Design the plate that ties together the fixed parts of a sliding gripper. Datum: the stroke axis, in the plate's front face.

- Guide beam, in front: 25 mm square, corners R1.5, centred 44.5 mm below the datum, with an M6 thread in its core. It brings 22 Nm of bending and must not turn.
- Stroke rod, on the axis: a 10 mm neck passes through, between a 16 mm shoulder in front and a 15 mm washer behind, 6.3 mm apart. It pushes with 483 N, pulls with 362 N, and needs 0.75 mm of float to each side and 0.1 mm along.
- Shank, behind, centred on the axis: a 45 mm square flange with a spigot 27.9 mm across and 1.5 mm long, a 25 mm bore right through that takes in the rod's washer and its screw, and four M5 screws on a 34 mm square.

Below the flange nothing may stand out behind, as the robot's clamp comes close. Stay within 65 mm of width and 64 mm below the datum. Quantity: 200 a year.

Everything here is a flat face, a hole or a shallow seat, so I mill it from 6061 plate, 45 × 81.5 × 8 mm.

The beam stands in a seat 25.1 mm square and 1.5 mm deep, which keeps it from turning. Its M6 screw is countersunk from behind and lies flush. The full 22 Nm can cross the plate at this screw's hole, the weakest section below the flange, where the modulus is about 290 mm³; that gives some 76 MPa.

The rod's neck gets an 11.5 mm hole for its float. Behind it, a recess 28 mm across and 1.8 mm deep does two jobs. It centres the shank's spigot, and it leaves 6.2 mm of plate between shoulder and washer, which is the 0.1 mm of end play. Four 5.5 mm holes take the flange screws. The bottom edge is 59 mm below the axis.

The part in build123d (millimetres):

```python
"""Rear plate. The origin is on the stroke axis, in the front face; Z points to the rear and Y up."""

from build123d import *

STROKE_Z = 64.5
GUIDE_Z = 20
LEAD_IN = 0.3
CLEARANCE = {2.5: 2.9, 3: 3.4, 4: 4.5, 5: 5.5, 6: 6.6}
BODY = 45
BOLT_SQUARE = 34
NECK_D = 10  # the stroke coupling's neck passes through the rear plate
NECK_FLOAT = 0.75  # to each side
GUIDE_PLAY = 0.1  # of the beam in its seat
PROFILE = 25
PROFILE_R = 1.5
REAR_T = 8
REAR_H = 81.5
REAR_CHAMFER = 2.5
PROFILE_SEAT_W = PROFILE + GUIDE_PLAY
PROFILE_SEAT = 1.5
SPIGOT_HOLE = 28
SPIGOT_SEAT = 1.8
SUNK_HEAD = 13.44  # ISO 10642 M6
GUIDE_DROP = STROKE_Z - GUIDE_Z
BOLTS = [(a * BOLT_SQUARE / 2, b * BOLT_SQUARE / 2) for a, b in ((1, 1), (-1, 1), (-1, -1), (1, -1))]


def revolved(*corners):
    """A solid of revolution about Z from its (diameter, z) corners."""
    with BuildPart() as solid:
        with BuildSketch(Plane.XZ):
            with BuildLine():
                Polyline([(d / 2, z) for d, z in corners], close=True)
            make_face()
        revolve(axis=Axis.Z)
    return solid.part


def mouth(d, lead=LEAD_IN):
    return (0, 0), (d + 2 * lead, 0), (d, -lead)


def flat_hole(d, depth):
    """A hole with a lead-in and a flat floor, or a through hole; like the others it goes down Z."""
    return revolved(*mouth(d), (d, -depth), (0, -depth))


def facing(origin, outward):
    """The place of a hole or a screw head on a face that looks that way."""
    return Location(Plane(origin, z_dir=outward))


def chamfered(width, height, corner, centre=(0, 0)):
    with BuildSketch() as outline:
        with Locations(centre):
            Rectangle(width, height)
        chamfer(outline.vertices(), corner)
    return outline.sketch


def rear_outline():
    return chamfered(BODY, REAR_H, REAR_CHAMFER, (0, (BODY - REAR_H) / 2))


def profile_seat():
    with BuildSketch() as seat:
        with Locations((0, -GUIDE_DROP)):
            RectangleRounded(PROFILE_SEAT_W, PROFILE_SEAT_W, PROFILE_R + (PROFILE_SEAT_W - PROFILE) / 2)
    return seat.sketch


with BuildPart() as plate:
    extrude(rear_outline(), REAR_T)
    extrude(profile_seat(), PROFILE_SEAT, mode=Mode.SUBTRACT)
    chamfer(plate.faces().sort_by(Axis.Z)[0].inner_wires()[0].edges(), LEAD_IN)
    with Locations(facing((0, 0, 0), (0, 0, -1))):
        add(flat_hole(NECK_D + 2 * NECK_FLOAT, REAR_T), mode=Mode.SUBTRACT)
    with Locations((0, 0, REAR_T)):
        add(flat_hole(SPIGOT_HOLE, SPIGOT_SEAT), mode=Mode.SUBTRACT)
    with Locations(*BOLTS):
        Hole(CLEARANCE[5] / 2)
    with Locations((0, -GUIDE_DROP, REAR_T)):  # the profile screw lies flush
        CounterSinkHole(CLEARANCE[6] / 2, SUNK_HEAD / 2, counter_sink_angle=90)

result = plate.part
```
